- Needed: the roof over the left wheel well of a cleaning robot. It keeps dirt from the electronics and completes the wheel arm's bearings. 60,000 a year.
- Datum: robot's centre on the floor; x left, y aft, z up.
- Chassis: level rim at z 35 round a well x 100.5 to 138, y −57.5 to 37.5, running on to y 48 where x is under 122.5. Screw posts: (94.5, −55.5), (116, 53.6), (143.8, 8).
- Arm: pivots at y −38, z 35 on a 28.4 mm sleeve (x 97 to 100.5) and a 3 mm pin (x 138 to 141.4). The chassis holds their lower halves.
- Tyre when up: 65 mm, x 104 to 121, axis y 13.8, z 32.5.
- Arm when up: its case reaches z 59.8, at y −31.4. It meets its stop at y −2.8, z 56.9, pushing up to 23 N in reverse. Its lever, x 121.8 to 132, rises to z 73 and swings 29° aft.
- Spring: 7 N forward, at x 131, y 20, z 69.
- Microswitch: holes at x 116.75 and 123.25, y −20.5, on a seat at z 66.
- Ceiling: z 75.

The shroud is cover, bearing cap, spring anchor and stop at once, so I mould it in ABS as one shell with 1.8 mm walls, open downward.

Most of its roof lies at z 62.5. The tyre needs more, and a round hood clears it by 2 mm and tops out at z 68.8. Half-round seats at both ends close the arm's bearings when three screws pull the shroud down, so the arm drops in from above without threading a shaft.

The lever comes up through a slot 11.8 mm wide, with 0.8 mm free at each side. The slot's rear edge ends the arm's drop. A rib under the roof reaches down to z 56.9 and takes the 23 N when the wheel is up. Both stops belong to the same moulding, so the swing doesn't depend on assembly.

A bare slot would let dirt through to the electronics: it is 22.5 mm long and the lever fills only 3.3 mm of that, so over 2 cm² would stand open. I cover it with a nylon brush strip glued to the roof along each long side, 22.5 mm long and at most 2 mm high, so that the spring clears it. The bristles are 0.1 mm thick and reach 6.5 mm over the slot, so that they overlap by 1.2 mm in the middle and let the lever pass.

The strips' backs are at most 3 mm wide and stand 3 mm clear of the slot's edges, so the bristles are 9.5 mm long. Held right at the edge, a bristle would have to turn aside within the 0.8 mm beside the lever, which strains it by 10%, and it would stay bent. With 3.8 mm to turn in, the strain is 2%. The brushes hold back hair, fluff and grit; some of the finest dust can still pass between the bristles.

A raised box behind the slot has a 2.4 mm hole for the spring's hook. Two posts lift the microswitch to z 66; one has a locating peg, the other takes its screw.

The part in CadQuery (millimetres):

```python
"""Left shroud."""

import math
import cadquery as cq

DRAFT = 0.6
THIN_COVE = 0.8
CLEAR = 3.3
BOSS_D = 6.4
SWITCH_PILOT, SWITCH_PEG_D = 1.3, 1.95  # a microswitch sits on a peg and a 1.7 screw
LUG = 2  # thickness under a screw's head
TOP_Z = 78
MODULE = 0.6
PINION_TEETH = 12
WHEEL_TEETH = 48
CENTRES = MODULE * (PINION_TEETH + WHEEL_TEETH) / 2
CASE_DEPTH = 10.2
LOBE_R = 17.4
TYRE_D = 65
ARM_X, PIVOT_Y, PIVOT_Z = 121.8, -38, 35
DROP = 29
ZIGZAG = 20  # the gears lie over the line from pivot to axle
ARM_L = CENTRES * (1 + 2 * math.cos(math.radians(ZIGZAG)))
ARM_TILT = -math.degrees(math.asin((PIVOT_Z - TYRE_D / 2) / ARM_L))
SLEEVE_D = 28.4
PIVOT_PIN_D = 3
PIVOT_SADDLE = 5.2
LEVER_LEAN = 15
SPRING_X = 131
SPRING_Z = 69
SPRING_Y = (-39.5, 20)
WELL_X = (100.5, 122.5, 138)
WELL_Y = (-57.5, 37.5, 48)
SHROUD_WALL, SHROUD_ROOF = 1.8, 62.5
SHROUD_SCREWS = [(94.5, -55.5), (116, 53.6), (143.8, 8)]
DROP_SWITCH = (120, -20.5, 66)  # at full drop the arm holds its lever midway between tripping and bottoming


def polar(r, angle, centre=(0, 0)):
    return centre[0] + r * math.cos(math.radians(angle)), centre[1] + r * math.sin(math.radians(angle))


def block(x0, x1, y0, y1, z0, z1, angle=DRAFT):
    """A rectangle drawn from z0 to z1, narrowing as it goes."""
    plane = cq.Workplane("XY", origin=((x0 + x1) / 2, (y0 + y1) / 2, z0))
    return plane.rect(x1 - x0, y1 - y0).extrude(z1 - z0, taper=angle)


def cone(d, centre, z0, z1):
    """A drafted disc drawn from z0 to z1, narrowing as it goes."""
    height = abs(z1 - z0)
    tip_r = d / 2 - height * math.tan(math.radians(DRAFT))
    return cq.Workplane(obj=cq.Solid.makeCone(d / 2, tip_r, height, cq.Vector(*centre, z0), cq.Vector(0, 0, z1 - z0)))


def discs(d, centres, z0, z1):
    return cq.Workplane("XY", origin=(0, 0, z0)).pushPoints(centres).circle(d / 2).extrude(z1 - z0)


def along_x(d, axis, x0, x1):
    """A disc in (y, z) drawn along x."""
    return cq.Workplane("YZ", origin=(x0, *axis)).circle(d / 2).extrude(x1 - x0)


def switch_holes(switch):
    """Peg and screw of a microswitch on the left side."""
    return [(switch[0] + end * SWITCH_PITCH / 2, switch[1]) for end in (-1, 1)]


ARM_AXLE = polar(ARM_L, ARM_TILT)
ARM_FIRST = polar(CENTRES, ARM_TILT + ZIGZAG)
ARM_SECOND = polar(CENTRES, ARM_TILT, ARM_FIRST)
AXLE_Y = PIVOT_Y + ARM_AXLE[0]


def shroud_shape(inset):
    """The shroud's outside, or the room under it."""
    (x0, x1, x2), (y0, y1, y2) = WELL_X, WELL_Y
    grow, hood_r = SHROUD_WALL - inset, TYRE_D / 2 + 2 + SHROUD_WALL - inset
    roof = SHROUD_ROOF - inset
    low = block(x0 - grow, x2 + grow, y0 - grow, y1 + grow, PIVOT_Z, roof).union(
        block(x0 - grow, x1 + grow, y0 - grow, y2 + grow, PIVOT_Z, roof)
    )
    hood = block(x0 - grow, x1 + grow, AXLE_Y - 28, AXLE_Y + 28, PIVOT_Z, TOP_Z).intersect(
        along_x(2 * hood_r, (AXLE_Y, TYRE_D / 2), x0 - 5, x2)
    )
    anchor = block(
        SPRING_X - 5 + inset, SPRING_X + 5 - inset,
        SPRING_Y[1] + inset, SPRING_Y[1] + 12 - inset,
        SHROUD_ROOF - SHROUD_WALL - 1, SPRING_Z + 1.5 - inset,
    )
    return low.union(hood).union(anchor)


def is_valley(edge, roof):
    """True at the feet of the hood and the anchor, and in the nook of the well's outline."""
    (x0, x1, x2), (y0, y1, _) = WELL_X, WELL_Y
    x, y, z = edge.Center().toTuple()
    foot = abs(z - roof) < 0.1 and x0 + 1 < x < x2 - 1 and y0 + 1 < y < y1 - 1
    nook = abs(x - x1) < 2 and abs(y - y1) < 2 and PIVOT_Z + 5 < z < roof - 5
    return foot or nook


SUB_MICROSWITCH_LEVER_PITCH = 6.5  # between the mounting holes
SWITCH_PITCH = SUB_MICROSWITCH_LEVER_PITCH

(x0, _, x2), (peg, screw), switch_z = WELL_X, switch_holes(DROP_SWITCH), DROP_SWITCH[2]
lean = math.radians(DROP - LEVER_LEAN)
stop_y = PIVOT_Y + (SHROUD_ROOF - PIVOT_Z) * math.tan(lean) + 1.6 / math.cos(lean)

# the outside has its valleys rounded, the room its ridges; the mouth stays sharp
outside = shroud_shape(0).edges().filter(lambda e: is_valley(e, SHROUD_ROOF)).fillet(THIN_COVE)
room = (
    shroud_shape(SHROUD_WALL)
    .edges()
    .filter(lambda e: e.Center().z > PIVOT_Z + 0.01 and not is_valley(e, SHROUD_ROOF - SHROUD_WALL))
    .fillet(THIN_COVE)
)

sleeve_saddle = block(x0 - 3.4, x0 - 1, PIVOT_Y - 18, PIVOT_Y + 18, PIVOT_Z, SHROUD_ROOF).intersect(
    along_x(SLEEVE_D + 5, (PIVOT_Y, PIVOT_Z), x0 - 5, x0)
)
shroud = outside.union(sleeve_saddle).union(
    block(x2 + 1, x2 + PIVOT_SADDLE, PIVOT_Y - 3.5, PIVOT_Y + 3.5, PIVOT_Z, PIVOT_Z + 3.6)
)
for at, toward in zip(SHROUD_SCREWS, ((5, 0), (0, -5), (-5, 0))):
    lug = (
        cq.Workplane("XY", origin=(at[0] + toward[0] / 2, at[1] + toward[1] / 2, PIVOT_Z))
        .slot2D(5 + BOSS_D, BOSS_D, 90 if toward[1] else 0)
        .extrude(LUG)
    )
    shroud = shroud.union(lug)

shroud = (
    shroud.cut(room)
    .cut(along_x(SLEEVE_D + 0.5, (PIVOT_Y, PIVOT_Z), x0 - 5, x0 + 1))
    .cut(along_x(PIVOT_PIN_D + 0.2, (PIVOT_Y, PIVOT_Z), x2 - 1, x2 + PIVOT_SADDLE - 1.4))
)

upper_stop = block(
    ARM_X + 3, x2 - 2,
    PIVOT_Y + ARM_SECOND[0] - 0.9, PIVOT_Y + ARM_SECOND[0] + 0.9,
    SHROUD_ROOF - 1, PIVOT_Z + ARM_SECOND[1] + LOBE_R + 0.02,
)
# its rear end is the lower stop; brush strips glued to the roof cover the slot
lever_slot = block(
    ARM_X - 0.8, ARM_X + CASE_DEPTH + 0.8,
    PIVOT_Y - 14, stop_y,
    SHROUD_ROOF - SHROUD_WALL - 0.5, SHROUD_ROOF, 0,
)
shroud = (
    shroud.union(upper_stop)
    .union(cone(3.8, peg, SHROUD_ROOF, switch_z))
    .union(cone(3.8, screw, SHROUD_ROOF, switch_z))
    .union(discs(SWITCH_PEG_D, [peg], switch_z, switch_z + 3))
    .cut(cone(SWITCH_PILOT + 0.05, screw, switch_z, switch_z - 4.2))
    .cut(lever_slot)
    .cut(discs(2.4, [(SPRING_X, SPRING_Y[1] + 3.2)], SHROUD_ROOF, TOP_Z))
    .cut(discs(CLEAR, SHROUD_SCREWS, PIVOT_Z, PIVOT_Z + LUG))
)

result = shroud
```
